Each wheel motor of a robot vacuum has a speed sensor on its tail, in a bay where hair and dust collect. Cover it. Datum: the end plane of the sleeve that holds the motor, measured along the motor's axis toward its tail.

1. The motor's can is 27.7 mm in diameter up to 5.3 mm, then 26.7 mm up to 10.8 mm.
2. Sensor board, magnet and shaft end lie within 25 mm diameter, up to 16.8 mm. The magnet turns at up to 9,500 rpm.
3. The sleeve turns by 33° in a fixed ring of 34.9 mm outside diameter, whose end lies 0.1 mm behind the datum. Shield the gap between them. The ring is 26.7 mm long and gives the sleeve 0.4 mm of play on the diameter; a keeper at one side, 17 mm from the axis, lets it slide 0.2 mm away from the tail.
4. Three leads of 1.2 mm leave through the end, toward a wall at 27 mm.
5. The cover carries no load and turns with the motor.
6. 600,000 a year.

A cup with a stepped flange can do this, and since it is to carry no load, ABS is enough and bonds well. The only firm hold on offer is the 5.3 mm of full-diameter can. The bore starts at 27.9 mm and narrows slightly inward, which gives both a thin glue gap there and the draft for the core. A small chamfer leads the can in.

The cup is 20 mm long with a 1.5 mm end. That leaves 1.7 mm beyond the shaft's end, and 7 mm to the wall for the leads to turn. They pass through a 2 × 5 mm slot with 0.5 mm corners beside the centre; the three leads side by side take 3.6 mm. They fill 3.4 of its 9.8 mm², so 6.4 mm² stays open to hair and dust; a 5 × 11 mm slot would leave 51 mm² open right beside the magnet. The leads are threaded through before their contacts are fitted.

At the open end a flange 34.8 mm across and 1.8 mm thick covers the running gap between sleeve and ring. The sleeve can tilt by 0.4 / 26.7 = 0.015, so the flange's edge opposite the keeper, 34 mm from it, can come 0.2 + 34 × 0.015 = 0.7 mm toward the ring. A flat flange would lie only 0.1 mm from the ring, which is 0.6 mm short: it would rub, and its glue would take the sleeve's thrust. So outside 30.4 mm diameter the flange is set back 0.9 mm toward the tail, and lies from 0.9 to 2.7 mm. That gives 1 mm to the ring, of which 0.3 mm is left at worst, and the face within seats on the sleeve. The mould parts on this flange, which also takes the gate.

The model, in build123d:

```python
"""Encoder cap."""

from functools import cache
from build123d import *

DRAFT = 0.6
LEAD_IN = 0.3  # chamfer of the bore's mouth
MOTOR_D = 27.7


def poly(*corners):
    """A polygon; a third number rounds that corner."""
    with BuildSketch() as sketch:
        Polygon(*[c[:2] for c in corners], align=None)
        for c in corners:
            if len(c) > 2 and c[2]:
                fillet(sketch.vertices().sort_by_distance((*c[:2], 0))[0], c[2])
    return sketch.sketch


def rect(x0, x1, y0, y1, r=0):
    return poly((x0, y0, r), (x1, y0, r), (x1, y1, r), (x0, y1, r))


def tile(at, w, h, r=0):
    return rect(at[0] - w / 2, at[0] + w / 2, at[1] - h / 2, at[1] + h / 2, r)


def contour(*points):
    """A closed outline of lines; a point in a list of its own is passed on an arc."""
    points = [*points, points[0]]
    with BuildSketch() as sketch:
        with BuildLine():
            for k, (a, b) in enumerate(zip(points, points[1:])):
                if isinstance(b, list):
                    ThreePointArc(a, b[0], points[k + 2])
                elif not isinstance(a, list):
                    Line(a, b)
        make_face()
    return sketch.sketch


def drawn(sketch, z0, z1, draft=DRAFT, on=Plane.XY):
    """A sketch at z0, extruded to z1 with its sides leaning in by the draft."""
    solids = [Solid.extrude(Pos(0, 0, z0) * face, (0, 0, z1 - z0)) for face in sketch.faces()]
    if draft:
        neutral = Plane((0, 0, z0), z_dir=(0, 0, z1 - z0))
        solids = [s.draft([f for f in s.faces() if abs(f.normal_at().Z) < 0.5], neutral, draft) for s in solids]
    return Compound([on.location * s for s in solids])


def pad(sketches, z0, z1, draft=DRAFT, on=Plane.XY, mode=Mode.ADD):
    add([solid for sketch in (sketches if isinstance(sketches, list) else [sketches]) for solid in drawn(sketch, z0, z1, draft, on).solids()], mode=mode)


def pocket(sketches, z0, z1, draft=DRAFT, on=Plane.XY):
    pad(sketches, z0, z1, draft, on, Mode.SUBTRACT)


def spun(*points, at=(0, 0)):
    """A profile in (radius, height), revolved about z; the seam lies toward -y."""
    return Location((*at, 0), -90) * Solid.revolve(Plane.XZ * contour(*points).face(), 360, Axis.Z)


def turn(*points, at=(0, 0), mode=Mode.ADD):
    add(spun(*points, at=at), mode=mode)


CAP_L = 20


@cache
def make_encoder_cap():
    """Bonded on the motor's can, it covers the encoder; z = 0 seats on the sleeve, and the flange is set back from the ring."""
    r = MOTOR_D / 2 + 0.09
    with BuildPart() as cap:
        turn((r, LEAD_IN), (r + LEAD_IN, 0), (15.2, 0), (15.2, 0.9), (17.4, 0.9), (17.4, 2.7), (r + 1.8, 2.7), (r + 1.55, CAP_L - 0.6), (r + 1, CAP_L), (0, CAP_L), (0, CAP_L - 1.5), (r - 0.19, CAP_L - 1.5))
        pocket(tile((10, 0), 2, 5, 0.5), CAP_L - 2, CAP_L, 0)  # for the three leads, side by side
    return cap.part


result = make_encoder_cap()
```
